An air cylinder drives a pair of planting beaks into the soil. Its rod hangs beside the plate that carries them, and this part joins the two. Datum: the rod's axis, at its lower end.

- Rod: M10 × 1.25, threaded for 22 mm from its end. A 5 mm thin nut locks it from above.
- Carrier plate: upright, 5 mm thick, its near face 14 mm behind the rod's axis. It can be drilled, and covers heights from 0 to 22 mm.
- Force: 196 N down and 62 N up, at every planting stroke.
- Room: 15 mm in front of the rod's axis. At the top of the stroke the cylinder's nose comes down to 28 mm above the datum, and the lock nut must fit below it.
- Splashes of wet soil.
- Five a year.

The rod pushes 14 mm in front of the plate, so the joint must carry 196 N × 14 mm = 2.7 N m as well as the push. A solid block does that in the least room. It is a 24 mm length sawn from 30 × 15 mm flat bar in 6061-T6, so four of its faces need no machining.

The M10 × 1.25 thread runs through the full 15 mm of height. The rod ends flush with the underside, and block and lock nut together take 20 of the 28 mm available.

Two M4 screws come through the plate into blind threads 8 mm deep, at half height and 10 mm either side of the rod. There they leave about 4 mm of metal beside the M10 hole. The moment presses one edge of the block against the plate, 7.5 mm from the screws: 2,740 N mm / 7.5 mm / 2 = 183 N on each, which M4 carries easily.

These three threads are the block's only hold: without them it could be fixed to neither the rod nor the plate. The M4 holes are drilled 10 mm deep, to leave room for the tap's lead below the 8 mm of thread. The model shows each thread as a plain bore of its nominal diameter; the tapping drills are 8.8 mm for the M10 × 1.25 and 3.3 mm for the M4.

The model, in CadQuery:

```python
"""Ram lug."""

import cadquery as cq

TUBE = 20
HALF = TUBE / 2
PITCH = {3: 0.5, 4: 0.7, 5: 0.8, 6: 1, 8: 1.25, 10: 1.25}  # M10 is fine
BLOCK_H = 10
MAST_Y = 220
RAM_ROD = 10
YOKE_Y = MAST_Y + HALF + BLOCK_H
LUG_W = 30
LUG_H = 15
LUG_SCREWS = 10  # either side of the rod
RAM_Y = 226

screws = [(-LUG_SCREWS, 0), (LUG_SCREWS, 0)]

# threads at their nominal diameter
lug = (
    cq.Workplane("XY", origin=(0, -RAM_ROD, 0))
    .box(LUG_W, YOKE_Y - RAM_Y + RAM_ROD, LUG_H, centered=(True, False, False))
    # M10 x 1.25, right through, for the rod
    .faces(">Z")
    .workplane(origin=(0, 0, LUG_H))
    .hole(RAM_ROD)
    # M4, blind, for the carrier plate's screws
    .faces(">Y")
    .workplane(origin=(0, YOKE_Y - RAM_Y, LUG_H / 2))
    .pushPoints(screws)
    .hole(4 - PITCH[4], 8 + 3 * PITCH[4])
    .pushPoints(screws)
    .hole(4, 8)
)

result = lug
```
